A small radar looks out from a cross tube between a drone's legs. Its own foot forms half of the grip on the tube, and the other half is wanted.

- Tube: 12 mm, round, not to be drilled or marked.
- Radar foot: 38 mm across the tube and 24 mm along it, with a half-round seat. Its flat face stops 0.4 mm short of the tube's axis.
- Two M4 threads in the foot, 14 mm to each side of the axis, ending 10 mm beyond it. The screws are M4 × 12.
- The radar weighs 110 g, centred 29 mm from the axis. At full thrust it pulls 4 N, so it tries to turn on the tube with 0.12 N·m.
- Its aim is set by hand, then must hold.
- Spray and rinse water. 2,000 a year.

The grip works by friction alone, as the tube may not be drilled. The piece is a saddle with a 12 mm half-round seat and a flat ear on each side. It too stops 0.4 mm short of the axis, so 0.8 mm of gap stays open and the screws' whole force goes into the tube. To hold 0.12 N·m at a 6 mm radius takes 20 N of friction, little for two M4 screws.

I mould it in PA6-GF30, which doesn't corrode. The wall is 3.5 mm throughout, over the tube and in the ears, so it cools evenly. The 4.5 mm screw holes are cored, and nothing is machined. With the heads 3.9 mm from the axis, the screws end 8.1 mm beyond it and don't bottom in the foot. The outline follows the foot, 38 × 24 mm.

The part in build123d (millimetres):

```python
"""Radar clamp."""

import math
from build123d import *

SIDES = (-1, 1)
CLEAR = {3: 3.4, 4: 4.5, 5: 5.5}  # clearance holes, ISO 273 medium
DRAFT = 0.6
SPLIT = 0.4  # each half of a split clamp stands so far off the tube's axis
BRACE_D = 12
RADAR_BOLT = 14
RADAR_CLAMP_L = 24
RADAR_CLAMP_T = 3.5


def sin(angle):
    return math.sin(math.radians(angle))


def cos(angle):
    return math.cos(math.radians(angle))


def polar(radius, angle):
    return radius * cos(angle), radius * sin(angle)


def facet_plane(heading, reach, height, lean):
    """A facet's plane, with its normal outward and its x level."""
    return Plane((*polar(reach, heading), height), (-sin(heading), cos(heading), 0), (*polar(cos(lean), heading), sin(lean)))


with BuildPart() as clamp:
    with BuildSketch():
        RectangleRounded(2 * RADAR_BOLT + 10, RADAR_CLAMP_L + 1, 4)
    extrude(amount=SPLIT + RADAR_CLAMP_T, taper=2 * DRAFT)
    Cylinder(BRACE_D / 2 + RADAR_CLAMP_T, RADAR_CLAMP_L + 2, rotation=(90, 0, 0))
    for heading in (90, 270):
        split(bisect_by=facet_plane(heading, RADAR_CLAMP_L / 2, 0, 2 * DRAFT), keep=Keep.BOTTOM)
    split(bisect_by=Plane.XY.offset(SPLIT), keep=Keep.TOP)
    Cylinder(BRACE_D / 2, 2 * RADAR_CLAMP_L, rotation=(90, 0, 0), mode=Mode.SUBTRACT)
    with Locations(*[(s * RADAR_BOLT, 0) for s in SIDES]):
        Cylinder(CLEAR[4] / 2, BRACE_D, mode=Mode.SUBTRACT)

result = clamp.part
```
